- A safety button on top of a stacker's tiller head. When the tiller presses against the operator's body, it makes the truck back away.
- It should cover the head's top face, about 120 x 74 mm, so that any part of it can be pushed. The head is open there: the face is only the edge of its 3 mm walls.
- Plunger: round, 10 mm, square to that face, on the centreline and 46 mm from the face's front edge, which is on the operator's side when the tiller is upright. Its end stands 43 mm above the face at rest. The button is fixed to it.
- Travel: 4 mm straight down.
- Load: up to 500 N from a person's body, also off centre.
- It must be easy to see and have no hard edges.
- Indoors; sweat and cleaning agents. 150 a year.

This part meets a person's stomach, so its shape comes first. It is a domed cap, 121 x 72 mm at the rim, with large curves front and rear and 18 mm radii along the sides. The rim stands 4 mm above the head, equal to the travel. Its outer edge is rounded by 1 mm, because a square one would miss the call for no hard edges. The tool's inner half forms that radius, so it needs no slide.

Inside, a boss takes the plunger in a socket 15 mm deep. Vacuum forming could not make that boss, so the cap is injection moulded even at this small volume. The flanks taper and the socket narrows inward, so it leaves a simple two-part tool without slides.

PC-ABS withstands knocks, and the red colour goes right through. The wall is 3 mm. The boss's wall grows to 2.3 mm at the roof. That is three quarters of the roof's own 3 mm, above the usual 60%, so a faint sink mark may show on the dome; a fine texture in the tool hides it. The plunger's end bears on 3.6 mm of solid roof, so a push straight over it does not load the glue. A push to one side tips the cap and does load it, until the rim lands on the head's edge and takes the rest.

The part in build123d (millimetres):

```python
"""Belly button. The head's top face is z = 0; its front edge lies at x = -56."""

from build123d import *

HEAD_WALL = 3
BELLY_SIDE, BELLY_HALF, BELLY_GAP, PLUNGER_X, PLUNGER_TOP = [(-60, -5), (-55, 45, 38), (55, 49, 44), (63, -5)], 36, 4, -10, 43
STANDING = (Align.CENTER, Align.CENTER, Align.MIN)
CUT = Mode.SUBTRACT


def rounded(points):
    """A face through corners (u, v) or (u, v, radius)."""
    face = Face(Wire.make_polygon([p[:2] for p in points]))
    for u, v, r in (p for p in points if len(p) > 2 and p[2]):
        face = face.fillet_2d(r, [face.vertices().sort_by_distance((u, v, 0))[0]])
    return face


def outline(*points, mode=Mode.ADD):
    add(rounded(points), mode=mode)


def mirrored(*points, across=1):
    """Half an outline, followed by its image."""
    return [*points, *[tuple(-c if k == across else c for k, c in enumerate(p)) for p in points[::-1]]]


def belly_body(inset):
    with BuildPart() as body:
        with BuildSketch(Plane.XZ):
            outline(*BELLY_SIDE)
            if inset:
                offset(amount=-inset)
        extrude(amount=40, both=True)
        with BuildSketch(Plane.YZ):
            outline(*mirrored((BELLY_HALF - inset, BELLY_GAP), (BELLY_HALF - 2.5 - inset, 54), across=0))
        extrude(amount=70, both=True, mode=Mode.INTERSECT)
        fillet([e for e in body.edges() if abs(e.center().Y) > 20 and e.center().Z > BELLY_GAP + 0.1], 18 - inset)
    return body.part


with BuildPart() as room:
    add(belly_body(HEAD_WALL))
    with Locations((PLUNGER_X, 0, 28)):
        Cone(7, 7.4, 22, align=STANDING, mode=CUT)
        Cone(5.18, 5.02, PLUNGER_TOP - 28, align=STANDING)
with BuildPart() as cap:
    add(belly_body(0))
    fillet(cap.faces().sort_by(Axis.Z)[0].edges(), 1)  # the rim's outer edge
    add(room.part, mode=CUT)

result = cap.part
```
